The seat of a ride-on machine tilts forward on two hinges, and each hinge needs a support down to the steel frame. Sizes: x back from the nose, y from the centreline, z up from the floor.

1. Below: a frame rail with its outer face at y 116.35 and its upper edge at z 449 as far back as x 574 and at z 413 behind that, and a battery tray whose front face is at x 584, from z 413 to 473.
2. Above: a steel pad, 29 mm in x and 56 mm in y, centred at x 562, y 118. Its underside is at z 754.3.
3. Free room: x 553, where the floor plate ends, to 584, y 116 to 155.
4. The hinge pin is at x 507, z 778.5. It brings 600 N down and 250 N fore and aft.
5. The right-hand support also carries a flat socket plate facing the batteries.
6. Damp, near batteries. 1,000 a year.

The support is a short column with a sideways load on top, and it must lie flat against two faces at right angles. Square tube does both. I saw it from S235 box section, 25 × 25 × 2 mm, weld it to the frame and powder-coat it.

It stands in the corner between rail and tray, from z 400 to 754.3, so it is 354.3 mm long. The lower end overlaps the rail by 49 mm over its front 15 mm and by 13 mm behind that, and the tray's front by its full 60 mm, and these welds take the bending. Its flat rear face suits the socket plate.

Worst is the section at the tray's rim, z 473. The downward load acts 64.5 mm ahead of the post: 600 × 64.5 = 39 N m. The fore-and-aft load acts 305 mm higher: 250 × 305 = 76 N m. Together, 115 N m / 1,190 mm³ = 97 MPa, against a yield of 235 MPa. Both ends are cut square and need no other work.

The model, in build123d:

```python
"""Hinge post, upright. The origin is the middle of its lower end: x 571.5, y 128.85, z 400 on the machine."""

from functools import cache
from build123d import *

THIN_WALL = 5
TROUGH_Z = 772
SLAB = 12.7
HINGE_POST = 25
HINGE_POST_WALL = 2
HINGE_POST_FOOT = 400


@cache
def make_hinge_post():
    with BuildPart() as post:
        with BuildSketch():
            RectangleRounded(HINGE_POST, HINGE_POST, 2 * HINGE_POST_WALL)
            RectangleRounded(HINGE_POST - 2 * HINGE_POST_WALL, HINGE_POST - 2 * HINGE_POST_WALL, HINGE_POST_WALL, mode=Mode.SUBTRACT)
        extrude(amount=TROUGH_Z - THIN_WALL - SLAB - HINGE_POST_FOOT)
    return post.part


result = make_hinge_post()
```
